Background: a spraying drone carries two rotating radars, one upright and one lying. Each needs a housing that holds its core, closes its dome and bolts to the aircraft.

From the mounting face, z toward the dome:

- Three M4 screws come from behind, on a radius of 44 mm at 30°, 150° and 270°.
- The mount has a round opening of 65 mm, with free depth behind it.
- The core's fixed part is 50 mm across and stands at z = −23 mm on two M3 screws 36 mm apart. A 13.6 mm cable neck passes on below it.
- Its turntable, 86 mm across, sweeps from z = 18 mm upward.
- The dome, 106 mm across at its foot, sits at z = 28 mm with a 103.8 mm spigot 3 mm deep, and is bonded.
- The core gives off up to 12 W.
- Rain, hosing, chemicals; 40,000 a year.

Twelve watts inside a closed plastic dome need a way out, so the base is metal. At 40,000 a year a die-cast A380 part gives the pot, the floor and the rim in one piece.

The fixed part of the core has to stand 23 mm below the mounting face, so a 62 mm pot hangs through the 65 mm opening. Its floor is 3 mm thick, with two screw holes and a 14 mm hole for the cable neck. Above the face the casting widens to 110 mm and rises to the dome's seat at 28 mm. The rim's bore is 104.2 mm, which leaves 0.1 to 0.2 mm all round the spigot for the bond.

The outer wall thins from 3.6 mm at its foot to 2.2 at the rim, so the casting draws off its core. Three bosses rise to 15 mm, 3 mm below the turntable, and the M4 holes end blind in them. Through the thinner of the two mounts, 2.5 mm, an M4x12 screw reaches 9.5 mm, so the holes are tapped 10 mm deep. The drill's tip ends at 13 mm and leaves 2 mm of metal over it; a boss of 10 mm would be drilled through and let water in. Holes are drilled and tapped after casting, and paint keeps chemicals off the alloy.

Hosing also reaches the base from behind, and the floor's holes leave 0.2 mm round the cable neck and round each M3 screw. So a 2 mm bead of neutral-curing sealant goes on the pot's floor before the core is set down, in a closed ring 45 mm across. It lies under the 50 mm core and outside both M3 screws, whose holes reach 39.4 mm across. The assembly drawing must call for it. The blind M4 holes need no sealant.

The model, in FreeCAD:

```python
"""Radar base."""

import FreeCAD as App
import Part
from FreeCAD import Vector
from math import cos, radians, sin, tan

SIDES = (1, -1)  # the signs of the two sides of an axis
LEAST_DRAFT = 0.55
RADAR_D = 110
RADAR_BASE = 28
DOME_D = 105
POT_D = 62
POT_H = 26
RADAR_SCREWS = [(44 * cos(radians(a)), 44 * sin(radians(a))) for a in (30, 150, 270)]
SCANNER_SCREWS = [(s * 18, 0) for s in SIDES]


def slope(length, angle):
    return length * tan(radians(angle))


def turned(profile):
    """A profile of (r, z) revolved about z; a third number rounds that corner."""
    corners = [Vector(p[0], 0, p[1]) for p in profile]
    edges = []
    last = corners[-1]
    for k, p in enumerate(profile):
        corner = corners[k]
        if len(p) == 3:
            radius = p[2]
            a = (corners[k - 1] - corner).normalize()
            b = (corners[(k + 1) % len(corners)] - corner).normalize()
            half = a.getAngle(b) / 2
            start = corner + a * (radius / tan(half))
            middle = corner + (a + b).normalize() * (radius / sin(half) - radius)
            end = corner + b * (radius / tan(half))
            edges.append(Part.LineSegment(last, start).toShape())
            edges.append(Part.Arc(start, middle, end).toShape())
            last = end
        else:
            edges.append(Part.LineSegment(last, corner).toShape())
            last = corner
    return Part.Face(Part.Wire(edges)).revolve(Vector(0, 0, 0), Vector(0, 0, 1), 360)


def post(d, z0, z1, x, y, draft):
    """A boss, d across at z0, that narrows toward z1."""
    return Part.makeCone(d / 2, d / 2 - slope(z1 - z0, draft), z1 - z0, Vector(x, y, z0))


def gate_pad(r, z, width, height=3):
    """A flat on the rim of a casting or moulding, where its gate is trimmed off."""
    outlines = []
    for level, inset in ((z, 0), (z + height, slope(height, LEAST_DRAFT))):
        x0, x1 = r - 0.9 - 1 + inset, r - 0.9 + 1 - inset
        y = width / 2 - inset
        outlines.append(Part.makePolygon([Vector(x0, -y, level), Vector(x1, -y, level), Vector(x1, y, level),
                                          Vector(x0, y, level), Vector(x0, -y, level)]))
    return Part.makeLoft(outlines, True, True)


TAP_DRILL = {3: 2.5, 4: 3.3, 5: 4.2, 6: 5}


def tapped(x, y, size, length):
    """What the drill and tap take away, upward from z = 0."""
    d, depth = TAP_DRILL[size], length + size / 2
    cutter = turned([(0, -1), (size / 2, -1), (size / 2, length), (d / 2, length), (d / 2, depth), (0, depth + 0.3 * d)])
    return cutter.translated(Vector(x, y, 0))


def floor_hole(x, y, d):
    return Part.makeCylinder(d / 2, 5, Vector(x, y, -POT_H - 1))


machined = True

r, pot = RADAR_D / 2, POT_D / 2
base = turned([(0, -POT_H), (pot - 0.7, -POT_H, 2), (pot, 0, 1), (r, 0), (r - 0.7, RADAR_BASE), (DOME_D / 2 - 0.4, RADAR_BASE),
               (r - 3.7, 3, 1.5), (pot - 2.5, 3, 2), (pot - 3.3, 3 - POT_H, 1), (0, 3 - POT_H)])
bosses = [post(9, 3, 15, x, y, 2) for x, y in RADAR_SCREWS]  # the M4 holes end blind in these bosses
base = base.multiFuse([*bosses, gate_pad(r, 0, 11)]).removeSplitter()
if machined:
    holes = [*[tapped(x, y, 4, 10) for x, y in RADAR_SCREWS],
             *[floor_hole(x, y, 3.4) for x, y in SCANNER_SCREWS], floor_hole(0, 0, 14)]  # a ring of sealant under the core shuts off the floor's holes
    base = base.cut(holes)

result = base
Part.show(result)
```
